- Passes the torque of a holding brake from a floating friction disc to a motor shaft.
- Datum: the hub's rear end, against a circlip; a shaft shoulder stops it 12 mm further forward.
- Shaft: 16.98 mm, with a 5 mm parallel key, 10 long, that stands 2 mm out. The hub is bonded to it with retaining compound.
- The disc is 4.5 mm thick and lies from -0.5 to 4.0 mm. It must slide freely by 0.2 mm and turn on the hub by less than 0.5 degrees in all. It is put on from the rear.
- The disc's friction ring starts at 46 mm diameter; a fixed plate round the hub has a 44 mm bore.
- Torque: 5.3 N m, either way; dry, with brake dust; 5000 rpm when released.
- 10,000 a year.

Little play and free sliding together mean accurate driving faces. A spline would do, but a square has only four flats to hold, and a die can size them. So the hub is pressed and sintered in steel, with bore and flats sized afterwards.

The square is 24 across with corners of 4 mm radius. That is 30.6 over the corners, well inside the 44 mm plate. Each flat is 16 wide, so 0.05 of play in the disc lets it turn 0.36 degrees in all.

The keyway points at a corner. Under a flat it would leave 1.2 mm of wall; here it leaves about 2.6.

At 5.3 N m the key presses with 624 N on its straight 5 mm, or 62 N/mm². The keyway is 0.08 wider than the key, and the bore 0.02 wider than the shaft; the retaining compound fills both, so that the hub doesn't rock and fret as the torque reverses. The hub's 12 mm fills the place between shoulder and circlip. A lead-in of 0.5 at the rear guides the disc on.

The model, in FreeCAD:

```python
"""Brake hub."""

import FreeCAD as App
import Part
from FreeCAD import Vector
import math

LEAD_IN = 0.5
KEY_W = 5
HUB_SEAT_D = 17
BRAKE_HUB_W = 24
BRAKE_HUB_R = 4
BRAKE_HUB_L = 12
HUB_KEY_DEPTH = 2.3
HUB_KEY_PLAY = 0.08


def rounded_rectangle(width, height, radius, z=0):
    """Wire of a rectangle with rounded corners, centred on the Z axis."""
    x, y = width / 2 - radius, height / 2 - radius
    corners = [(x, y, 0), (-x, y, 90), (-x, -y, 180), (x, -y, 270)]
    arcs = []
    for cx, cy, start in corners:
        points = []
        for angle in (start, start + 45, start + 90):
            a = math.radians(angle)
            points.append(Vector(cx + radius * math.cos(a), cy + radius * math.sin(a), z))
        arcs.append(points)
    edges = []
    for i, points in enumerate(arcs):
        edges.append(Part.Arc(*points).toShape())
        edges.append(Part.LineSegment(points[2], arcs[(i + 1) % 4][0]).toShape())
    return Part.Wire(edges)


def brake_hub_bore(bore_d=HUB_SEAT_D):
    """The bore with its DIN 6885 keyway."""
    key_h = HUB_SEAT_D / 2 + HUB_KEY_DEPTH
    key = Part.Face(rounded_rectangle(KEY_W + HUB_KEY_PLAY, key_h, 0.2))
    key = key.extrude(Vector(0, 0, BRAKE_HUB_L)).translated(Vector(0, key_h / 2, 0))
    return Part.makeCylinder(bore_d / 2, BRAKE_HUB_L).fuse(key).removeSplitter()


outside = Part.Face(rounded_rectangle(BRAKE_HUB_W, BRAKE_HUB_W, BRAKE_HUB_R, LEAD_IN))
hub = outside.extrude(Vector(0, 0, BRAKE_HUB_L - LEAD_IN))

# lead-in, with a land for the punch, which the disc's chamfer bridges
lead_w = BRAKE_HUB_W - 0.4
lead_r = BRAKE_HUB_R - 0.2
lead_in = Part.makeLoft([
    rounded_rectangle(lead_w - 2 * LEAD_IN, lead_w - 2 * LEAD_IN, lead_r - LEAD_IN),
    rounded_rectangle(lead_w, lead_w, lead_r, LEAD_IN),
], True, True)

hub = hub.fuse(lead_in).removeSplitter()
hub = hub.rotated(Vector(0, 0, 0), Vector(0, 0, 1), 45)
hub = hub.cut(brake_hub_bore())

result = hub
Part.show(result)
```
